A servo rotor that turns at 4,000 rpm needs metal at each end that can be drilled away to balance it. The seat on the steel shaft is 28.03 mm; at the front there are 3 mm between a 36 mm shaft collar and the end of the rotor core, which is 47.6 mm across, with magnets from radius 21.5 to 25.5 mm. Nothing may short the magnets' field or stand out beyond the core. The rotor can reach 125 °C or more. Two go into every motor, 12,000 a year.

Steel beside the magnets would lead their field round the end, so I choose brass. It is also dense: the ring weighs about 27 g. Turned from tube and parted off, it wastes little metal.

It is 46 mm outside, just within the core, and 3 mm thick to fill the space at the collar. Outside the collar a band 5 mm wide stays open to the drill. A 4 mm hole, 2 mm deep at radius 20.5 mm, takes away about 4 g mm.

The bore is 28 mm, so the ring is shrunk on with 0.03 mm. Brass grows more than steel, and at 125 °C about 0.025 mm of that is gone. The ring is therefore also bonded to the core's face. All edges have 0.3 mm chamfers.

The model, in build123d:

```python
"""Balance ring."""

from math import acos, sin, tan
from build123d import *

SEAT_D = 28
RING_D, RING_T, RING_EDGE = 46, 3, 0.3


def corners(points):
    """For each corner (x, y, radius) of a closed outline: where its arc starts, passes and ends."""
    out = []
    for before, here, after in zip([points[-1], *points], points, [*points[1:], points[0]]):
        p, radius = Vector(*here[:2]), here[2] if len(here) > 2 else 0
        u, v = (Vector(*before[:2]) - p).normalized(), (Vector(*after[:2]) - p).normalized()
        half = acos(max(-1, min(1, u.dot(v)))) / 2
        out.append((p + u * (radius / tan(half)), p + (u + v).normalized() * (radius / sin(half) - radius), p + v * (radius / tan(half))) if radius else (p,))
    return out


def outline(points):
    """A face from corners (x, y) or (x, y, radius)."""
    arcs, edges = corners(points), []
    for arc, following in zip(arcs, [*arcs[1:], arcs[0]]):
        if len(arc) == 3:
            edges.append(Edge.make_three_point_arc(*arc))
        edges.append(Edge.make_line(arc[-1], following[0]))
    face = Face(Wire(edges))
    return face if face.normal_at().Z > 0 else -face


def turned(points, mode=Mode.ADD):
    """Revolves corners (r, z) or (r, z, radius) about z."""
    return revolve(Plane.XZ * outline(points), Axis.Z, mode=mode)


def ring(outer, inner, z0, z1, mode=Mode.ADD):
    return turned([(inner / 2, z0), (outer / 2, z0), (outer / 2, z1), (inner / 2, z1)], mode)


with BuildPart() as disc:
    ring(RING_D, SEAT_D, 0, RING_T)
    chamfer(disc.edges().filter_by(GeomType.CIRCLE), RING_EDGE)

result = disc.part
```
